- A firewall boot on a car's steering shaft has one rubber fold outside. This part is a second barrier behind it, against engine noise.
- All positions run from the back of the boot's flange toward the engine.
- Outer rim: seals in a steel shell of 71.6 mm bore. A steel hoop, 68 mm outside, 1.5 mm thick, backs the rim from 4 to 11 mm.
- Inner rim: sits on a 35.5 mm bush, clamped between a ring's face at 23 mm and a rubber hub at 31 mm. The ring's skirt surrounds it up to 26 mm, and is 40.2 mm inside at the face and 40.6 mm at its end.
- Room: passes through a 61.4 mm opening, lined with the outer fold's rubber from 30.6 to 36.5 mm, and stays short of the outer fold at 51 mm.
- The bush tilts and shifts a few millimetres without turning; silicone grease is near.
- 50,000 a year.

A second barrier helps only if air lies between it and the first, and if it doesn't stiffen the boot. So this is another thin rolling fold, 1.6 to 2.1 mm thick, with its crest at 39 mm. That leaves 12 mm ahead of the crest to the outer fold at rest. Beside it there is less: at 30.6 mm the fold is 58.7 mm across, about 1.3 mm clear of the opening's rubber, so when the bush shifts a few millimetres the two can touch there and pass some noise. The outer wall must therefore lean in sooner, to 56.4 mm across at 28 mm, and run straight from there to the crest, with its inside following to keep the thickness. At 30.6 mm it is then 55.8 mm across and 2.8 mm clear. About midway along the rubber from rim to hub, it should move roughly half as far as the bush; a moulded sample with the bush pushed fully aside must show that it stays clear.

It is EPDM, which silicone grease doesn't harm, moulded on the hoop. Rubber alone would creep away from the shell. With the hoop behind it, the 2.2 mm thick rim is 72.4 mm across and is squeezed by 0.4 mm a side in the 71.6 mm bore. The rim's front edge tapers into the fold.

The hub is 0.4 mm tight a side on the bush and 0.8 mm long at each end, so the clamp loads both faces. The crest's 3 mm outer and 1.4 mm inner radii keep the wall even as it turns over.

The part in FreeCAD (millimetres):

```python
"""Inner bellows. The second fold, vulcanised on its hoop and pressed into the shell"""

import math

import FreeCAD as App
import Part
from FreeCAD import Vector

SHELL_D = 74
SHELL_T = 1.2
FOLD_T, HUB_D, HUB_SPLIT = 1.6, 41, 31
RUBBER_GRIP = 0.4
HUB_SQUEEZE = 0.8
RIM_FROM, RIM_TO, CREST_R, CREST_Z, CREST_ROUND = 4, 15, (22, 27), 39, 3
HOOP_D, HOOP_T, HOOP_L = 68, 1.5, 7
BUSH_D = 35.5
RING_Z = 21
RING_T = 2


def turned(points, radii):
    """A solid of revolution from (radius, height) corners; radii rounds those that it names by index."""
    corners = [Vector(x, 0, z) for x, z in points]
    bends = [[corner] for corner in corners]
    for index, radius in radii.items():
        corner = corners[index]
        before = (corners[index - 1] - corner).normalize()
        after = (corners[(index + 1) % len(corners)] - corner).normalize()
        half = before.getAngle(after) / 2
        reach = radius / math.tan(half)
        middle = corner + (before + after).normalize() * (radius / math.sin(half) - radius)
        bends[index] = [corner + before * reach, middle, corner + after * reach]
    edges = []
    for index, bend in enumerate(bends):
        edges.append(Part.LineSegment(bends[index - 1][-1], bend[0]).toShape())
        if index in radii:
            edges.append(Part.Arc(*bend).toShape())
    profile = Part.Face(Part.Wire(edges))
    return profile.revolve(Vector(0, 0, 0), Vector(0, 0, 1), 360)


r, bore, t, (crest_in, crest_out) = SHELL_D / 2 - SHELL_T + RUBBER_GRIP, BUSH_D / 2 - RUBBER_GRIP, FOLD_T, CREST_R
back, front, hoop, step = RING_Z + RING_T - HUB_SQUEEZE, HUB_SPLIT + HUB_SQUEEZE, HOOP_D / 2, RIM_FROM + HOOP_L
rim = [(hoop - HOOP_T, step), (hoop, step), (hoop, RIM_FROM), (r, RIM_FROM), (r, step + 1), (r - 2.5, RIM_TO)]
outside = [(crest_out, CREST_Z), (crest_in, CREST_Z)]
hub = [(HUB_D / 2 - 0.5, front), (bore, front), (bore, back), (HUB_D / 2, back), (HUB_D / 2, HUB_SPLIT - 4)]
inside = [(crest_in + 0.8 * t, CREST_Z - t), (crest_out - 0.8 * t, CREST_Z - t)]

result = turned(rim + outside + hub + inside, {6: CREST_ROUND, 7: CREST_ROUND, 13: CREST_ROUND - t, 14: CREST_ROUND - t})
Part.show(result)
```
